This is the layer of an artificial leg that touches the skin of the thigh. A stiff outer shell with large windows will be built round it afterwards. Heights are from the knee axis, x rearward, y medial.
- Inside: the shape of the wearer's plaster limb model.
- It holds the limb by suction, so it must be airtight, yet give with the muscles where the shell has windows.
- Its lower end stands on a flat round plate, 70 mm across and centred at x = 1, whose top is at 51.5 mm.
- The shell's hard brim runs between 224 and 325 mm, and must not touch the skin.
- An air valve with a 27 mm body and a 32 mm flange lies on the line through (-36.5, -9, 88) along (-0.5, -0.18, -0.85). The flange needs a flat face to seal on.
- A 5 mm binding post passes through at x = -37, z = 291, on the lateral side. Its flat steel head, 13 mm across and 1.2 mm thick, lies inside.
- 1,226 N of body weight, spread over the wall. Sweat and daily washing.
- 3,000 a year, each for one wearer.

The limb model is the only tool that a one-off shape can afford, so a hot sheet is drawn over it by vacuum. LDPE forms easily, stays flexible, is airtight and washes clean.

I aim at a 3 mm wall. That is soft enough to bulge with the muscles in the windows, while the shell backs it elsewhere below its own brim and takes the body weight.

The closed end is rounded and stands on the plate with a flat of about 59 x 50 mm, which overhangs the plate's front by 5 mm. There the valve's land dips to about 50 mm, just clear of the plate's edge. The brim follows the shell's but stays at least about 8 mm higher all round, and much more at the lateral rear, so at the brim the skin meets only soft plastic. Further down it also meets the binding post's flat head and the valve's flange.

A flat land, 33 mm across inside, is formed where the valve goes, because its 32 mm flange would leak on a curved wall. The land's flanks slope, so the sheet draws over them without folding. After forming, the brim is trimmed and the holes are drilled: 27.5 mm for the valve and 5.5 mm for the binding post. Square corners on the trimmed brim would chafe the groin, so both are rounded to 1.4 mm, which leaves 0.2 mm of the 3 mm wall flat between them, and are polished before the socket is worn.

CAD program (CadQuery, mm):

```python
"""Inner socket."""

import math
import cadquery as cq

SOCKET_FLOOR = 44  # the outer shell's floor; just over it the rear wall is drawn in, so that it clears the knee at full bend
SOCKET_ROWS = [(SOCKET_FLOOR, -37, 39.5, 39, 2.1), (50, -47, 41, 45, 2.1), (57, -57.5, 43, 50.5, 2.1), (65, -68, 45.5, 55, 2.1), (80, -80.5, 49.5, 61, 2.1),
               (96, -86, 53, 65, 2.2), (115, -88, 57.5, 68, 2.2), (145, -88, 64.5, 71, 2.2), (175, -88, 70, 73, 2.2), (200, -87.5, 73, 74.5, 2.2),
               (224, -87, 76, 76, 2.2), (245, -86, 82, 77, 2.2), (265, -85, 91, 78, 2.2), (300, -82.5, 98, 79.5, 2.2), (365, -78.5, 108, 82, 2.2)]
SOCKET_PLIES = [("glass sleeve", 0.25), ("two carbon braids", 1), ("four glass sleeves", 1), ("two carbon braids", 1), ("glass sleeve", 0.25)]  # glass keeps the carbon off the metal
SOCKET_WALL, LINER_WALL, LINER_GAP = sum(thick for _, thick in SOCKET_PLIES), 3, 0.3
LINER_END_ROWS = [(51.7, -39, 20, 25, 2.1), (54, -45, 29, 35, 2.1), (59, -53.5, 36, 44, 2.1), (68, -65.5, 41.5, 51.5, 2.1)]  # its round end stands on the backing plate
LINER_BRIM = [(0, 264), (30, 265), (60, 259), (90, 257), (120, 268), (150, 291), (175, 309), (205, 325), (235, 334), (262, 331), (282, 317), (295, 302),
              (309, 281), (322, 268), (338, 262)]
BRIM_SCREW_AT = (-37, 291)
BRIM_HOLE_D = 5.5
BRIM_ROUND = 1.4  # on both corners of the brim, which would chafe the groin if left square; just under half the wall
AIR_VALVE_FROM, AIR_VALVE_WAY = (-36.5, -9, 88), (-0.5, -0.18, -0.85)
AIR_VALVE_RISE = 3.5
AIR_BOSS_TOP = -3
AIR_LAND = AIR_BOSS_TOP - SOCKET_WALL - LINER_GAP - LINER_WALL
AIR_LAND_D, LAND_FLANK, AIR_SEAT_HOLE_D = 33, 50, 27.5  # the valve's flange lies in a sunk land, and its nut clamps this socket and the outer shell together


def polar(radius, angle):
    return radius * math.cos(math.radians(angle)), radius * math.sin(math.radians(angle))


def running_sums(steps):
    return [sum(steps[:k]) for k in range(len(steps) + 1)]


def even(rows, count):
    """Rows at even steps, on curves that pass through the given ones and never overshoot them."""
    steps = [math.hypot(b[0] - a[0], max(abs(v - u) for u, v in zip(a[1:4], b[1:4]))) for a, b in zip(rows, rows[1:])]
    rates = [[(v - u) / h for u, v in zip(a, b)] for a, b, h in zip(rows, rows[1:], steps)]
    slopes = [rates[0], *([2 * p * q / (p + q) if p * q > 0 else 0 for p, q in zip(a, b)] for a, b in zip(rates, rates[1:])), rates[-1]]
    starts, out = running_sums(steps), []
    for run in (i * starts[-1] / (count - 1) for i in range(count)):
        k = max(n for n in range(len(steps)) if starts[n] <= run)
        t, h = (run - starts[k]) / steps[k], steps[k]
        out.append(tuple((1 + 2 * t) * (1 - t) ** 2 * a + t * (1 - t) ** 2 * h * p + t * t * (3 - 2 * t) * b + t * t * (t - 1) * h * q
                         for a, b, p, q in zip(rows[k], rows[k + 1], slopes[k], slopes[k + 1])))
    return out


def inset(rows, wall, count):
    """Even rows of the face that lies one wall further in; the first row is a flat floor."""
    fine, low, high, out = even(rows, 2000), rows[0][0], rows[-1][0], []
    for level, *_, fullness in even(rows, count):
        z = level + wall * (high - level) / (high - low)
        near = [(row, math.sqrt(wall**2 - (row[0] - z) ** 2)) for row in fine if abs(row[0] - z) < wall]
        out.append((z, *(way * min(way * row[i] - reach for row, reach in near) for i, way in ((1, -1), (2, 1), (3, 1))), fullness))
    return out


def row_points(z, front, rear, half, fullness):
    ways = [polar(1, 10 * k + 20) for k in range(36)]
    spots = [(c / (size := (abs(c) ** fullness + abs(s) ** fullness) ** (1 / fullness)), s / size) for c, s in ways]
    return [cq.Vector((front + rear) / 2 + u * (rear - front) / 2, v * half, z) for u, v in spots]


def loft(rows):
    """A solid through one level section for each row."""
    rings = [row_points(*row) for row in rows]
    return cq.Solid.makeLoft([
        cq.Wire.assembleEdges([cq.Edge.makeSpline(points, periodic=True, parameters=list(range(len(points) + 1)))])
        for points in rings
    ])


SOCKET_SECTIONS = 44
SOCKET_OUTSIDE = even(SOCKET_ROWS, SOCKET_SECTIONS)
LINER_ROWS = [*LINER_END_ROWS, *(row for row in inset(SOCKET_ROWS, SOCKET_WALL + LINER_GAP, SOCKET_SECTIONS) if row[0] > LINER_END_ROWS[-1][0] + 8)]
LINER_OUTSIDE, LIMB = even(LINER_ROWS, SOCKET_SECTIONS), inset(LINER_ROWS, LINER_WALL, SOCKET_SECTIONS)


def way_out(body, start, way):
    """Where a line from inside leaves a body, and the wall's normal there."""
    start, way = cq.Vector(*start), cq.Vector(*way)
    inside = cq.Edge.makeLine(start, start + way * 300).intersect(body)
    end = max(inside.Vertices(), key=lambda vertex: vertex.Center().dot(way))
    wall = min(body.Faces(), key=lambda face: face.distance(end))
    return end.Center(), wall.normalAt(end.Center())


socket_body = loft(SOCKET_OUTSIDE)

valve_way = cq.Vector(*AIR_VALVE_WAY).normalized()
valve_point, _ = way_out(socket_body, AIR_VALVE_FROM, AIR_VALVE_WAY)
air_valve_plane = cq.Plane(valve_point + valve_way * AIR_VALVE_RISE, None, valve_way)

screw_point, screw_normal = way_out(socket_body, (BRIM_SCREW_AT[0], 0, BRIM_SCREW_AT[1]), (0, -1, 0))
brim_screw_plane = cq.Plane(screw_point, None, screw_normal)


def brim_curve(brim, radius):
    steps = [math.hypot((b[0] - a[0]) % 360, b[1] - a[1]) for a, b in zip(brim, [*brim[1:], brim[0]])]
    return cq.Edge.makeSpline([cq.Vector(*polar(radius, angle), z) for angle, z in brim], periodic=True, parameters=running_sums(steps))


def above_brim(brim):
    surface = cq.Face.makeRuledSurface(brim_curve(brim, 40), brim_curve(brim, 160))
    return cq.Solid.extrudeLinear(surface, cq.Vector(0, 0, 150))


def valve_land(wall):
    """The flat land round the valve, that far outside the limb."""
    radius, depth = AIR_LAND_D / 2 + wall * math.tan(math.radians(LAND_FLANK / 2)), 9 + wall / 2
    return cq.Solid.makeCone(radius, radius + depth / math.tan(math.radians(LAND_FLANK)), depth,
                             air_valve_plane.origin + valve_way * (AIR_LAND + wall), valve_way * -1)


# vacuum-formed over the model of the wearer's limb
liner = (
    cq.Workplane(obj=loft(LINER_OUTSIDE))
    .union(valve_land(LINER_WALL))
    .cut(loft(LIMB))
    .cut(valve_land(0))
    .cut(above_brim(LINER_BRIM))
)
liner = (
    liner.faces(">Z")
    .edges()
    .filter(lambda edge: edge.Length() > 2 * LINER_WALL)  # all but the short seam across the brim
    .fillet(BRIM_ROUND)
)
liner = liner.cut(cq.Workplane(air_valve_plane).circle(AIR_SEAT_HOLE_D / 2).extrude(-15))
liner = liner.cut(cq.Workplane(brim_screw_plane).circle(BRIM_HOLE_D / 2).extrude(-12))

result = liner
```
